Design the side wall of a rail-running cutting carriage, on the side away from the torch. It also helps to stop the carriage tipping: the tipping line lies 147 mm from the wall's inner face, and the wall must add at least 5 N m about it.

Positions are (along, up) in mm. Room: 20 mm thick, −30 to 390 along, 13 to 145 up. Wheels of 84 mm at (288, 48) and 64 mm at (62, 38) turn within its thickness. A 30 mm bush flange sits at (20, 102). A mains inlet, 47 × 27.5 mm, goes at (108, 96), with M3 screws 30 mm either side.

Threads behind the wall: M4 at (−7, 68), (−7, 96), (217, 92), (352, 54); M5 at (113, 32), (169, 32), (225, 32); M6 at (43, 92), (43, 116) and, for the lifting handle, (364, 118). The deck beside it falls 11 degrees from (65, 136). The wall must be earthed; the parts that hold the M4 and M5 threads already are. 400 a year.

The weight decides the thickness. After its openings the wall has about 31,900 mm² of face. In 15 mm steel that is 3.75 kg, and 3.75 × 9.81 × 0.155 = 5.7 N m. Plate of 12 mm would give 4.5 N m, and aluminium filling all 20 mm under 3 N m.

It is laser-cut from S235 plate. The top edge follows the deck, then rises at the far end to take the handle screw. The wheel arches are 88 and 68 mm across, 2 mm clear all round. The hole for the bush flange is 30.4 mm, so the flange centres there.

Every screw into the parts behind is countersunk, which leaves the outside flat. The inlet gets a 47.5 × 28 mm window and two M3 threads 7 mm deep. The wall is powder coated, with threads and countersinks masked so that its screws earth it.

CAD program (OpenSCAD, mm):

```openscad
// Left cheek. X runs along, Y up, and Z inward from the outer face. Names in _Y and _Z give places along and up.

$fn = 96;
eps = 0.01;

PITCH = [[3, 0.5], [4, 0.7], [5, 0.8], [6, 1]];
TAP_DRILL = [[3, 2.5], [4, 3.3], [5, 4.2], [6, 5]];
CLEAR = [[3, 3.4], [4, 4.5], [5, 5.5], [6, 6.6]];
SHEET = 2;
RUNNER_T = 10;
SINK = 4;
TREAD_Z = RUNNER_T - SINK;
WHEEL_D = 84;
AXLE_Y = 288;
AXLE_Z = TREAD_Z + WHEEL_D / 2;
IDLER_D = 64;
IDLER_Y = 62;
IDLER_Z = TREAD_Z + IDLER_D / 2;
LEFT_T = 15;
BELLY = TREAD_Z + 8;  // 8 mm of ground clearance
CHASSIS_T = 8;
FLOOR = BELLY + CHASSIS_T;
NOSE_Y = -21;
CHIN_Z = 52;
BROW_Y = 6;
CREASE_Y = 65;
DECK_Z = 136;
SLOPE = 11;
TAIL_Y = 366;
// each corner is [x, y, radius]
SIDE_OUTLINE = [[19, BELLY, 4], [368, BELLY, 4], [378, 75, 30], [383, 122, 5], [364, 134, 5], [278, 113, 40], [220, 107, 40],
                [CREASE_Y, DECK_Z + 1, 20], [BROW_Y, DECK_Z + 1, 5], [NOSE_Y - 1, 126, 4], [NOSE_Y - 1, CHIN_Z, 5]];
ARCH_GAP = 2;  // round each wheel
ARCH_LIP = 2;
CLEAT_H = 20;
CLEAT_Y = 169;
CLEAT_ACROSS = [-56, 0, 56];
LUG_HOLE = 12;
HANDLE_Y = 364;
HANDLE_Z = 118;
INLET_AT = [108, 96];
INLET_CUT = [47.5, 28];
INLET_R = 2;
INLET_SCREW = 30;
ARM_Y = 20;
ARM_Z = 102;
GUIDE_SCREWS = [[23, -10], [23, 14]];
ARM_BUSH_FLANGE = 30;

// A place on the sloping deck: y runs down it, z stands square to it.
function deck(y, z) = [CREASE_Y + y * cos(SLOPE) + z * sin(SLOPE),
                       DECK_Z - y * sin(SLOPE) + z * cos(SLOPE)];

LUG_SCREWS = [[NOSE_Y + SHEET + LUG_HOLE, 68], [NOSE_Y + SHEET + LUG_HOLE, 96],
              deck(158, -SHEET - LUG_HOLE), [TAIL_Y - SHEET - LUG_HOLE, 54]];
CHEEK_SCREWS = [for (y = CLEAT_ACROSS) [CLEAT_Y + y, FLOOR + CLEAT_H / 2]];
GUIDE_BOLTS = [for (p = GUIDE_SCREWS) [ARM_Y, ARM_Z] + p];
INLET_SCREWS = [for (side = [-1, 1]) INLET_AT + [side * INLET_SCREW, 0]];

function xy(p) = [p.x, p.y];
function unit(v) = v / norm(v);

// A countersink or lead-in at 45 degrees, from d1 at the face down to d2.
module mouth(d1, d2) {
    translate([0, 0, -eps])
        cylinder(h = (d1 - d2) / 2 + eps, r1 = d1 / 2 + eps, r2 = d2 / 2);
}

// Clearance and countersink for an ISO 10642 screw.
module sunk(m, depth) {
    d = lookup(m, CLEAR);
    translate([0, 0, -eps])
        cylinder(h = depth + 2 * eps, d = d);
    mouth(round((2.24 * m + 0.04) * 10) / 10, d);
}

// A blind hole is drilled three pitches past its thread.
module tapped(m, thread) {
    translate([0, 0, -eps]) {
        cylinder(h = thread + 3 * lookup(m, PITCH) + eps, d = lookup(m, TAP_DRILL));
        cylinder(h = thread + eps, d = m);
    }
    mouth(m + 0.6, m);
}

// A closed outline through corners [x, y, radius], counterclockwise.
module outline(corners, steps = 16) {
    n = len(corners);
    polygon([
        for (i = [0 : n - 1])
            let (p = xy(corners[i]),
                 r = corners[i][2],
                 a = unit(xy(corners[(i + n - 1) % n]) - p),
                 b = unit(xy(corners[(i + 1) % n]) - p),
                 half = acos(a * b) / 2,
                 centre = p + unit(a + b) * r / sin(half),
                 first = p + a * r / tan(half) - centre,
                 start = atan2(first.y, first.x),
                 turn = sign(cross(b, a)) * (180 - 2 * half))
            for (k = [0 : steps])
                let (angle = start + turn * k / steps)
                centre + r * [cos(angle), sin(angle)]
    ]);
}

// The side outline with both wheel arches and the hole that centres the arm's bush.
module cheek_blank() {
    difference() {
        offset(r = ARCH_LIP) offset(delta = -ARCH_LIP)
            difference() {
                outline(SIDE_OUTLINE);
                for (wheel = [[AXLE_Y, AXLE_Z, WHEEL_D], [IDLER_Y, IDLER_Z, IDLER_D]])
                    translate(xy(wheel))
                        circle(r = wheel[2] / 2 + ARCH_GAP, $fn = 192);
            }
        translate([ARM_Y, ARM_Z])
            circle(r = ARM_BUSH_FLANGE / 2 + 0.2);
    }
}

difference() {
    linear_extrude(LEFT_T)
        difference() {
            cheek_blank();
            translate(INLET_AT)  // mains inlet
                offset(r = INLET_R)
                    square(INLET_CUT - 2 * [INLET_R, INLET_R], center = true);
        }
    for (p = LUG_SCREWS)
        translate(p) sunk(4, LEFT_T);
    for (p = CHEEK_SCREWS)
        translate(p) sunk(5, LEFT_T);
    for (p = concat(GUIDE_BOLTS, [[HANDLE_Y, HANDLE_Z]]))
        translate(p) sunk(6, LEFT_T);
    for (p = INLET_SCREWS)
        translate(p) tapped(3, 7);
}
```
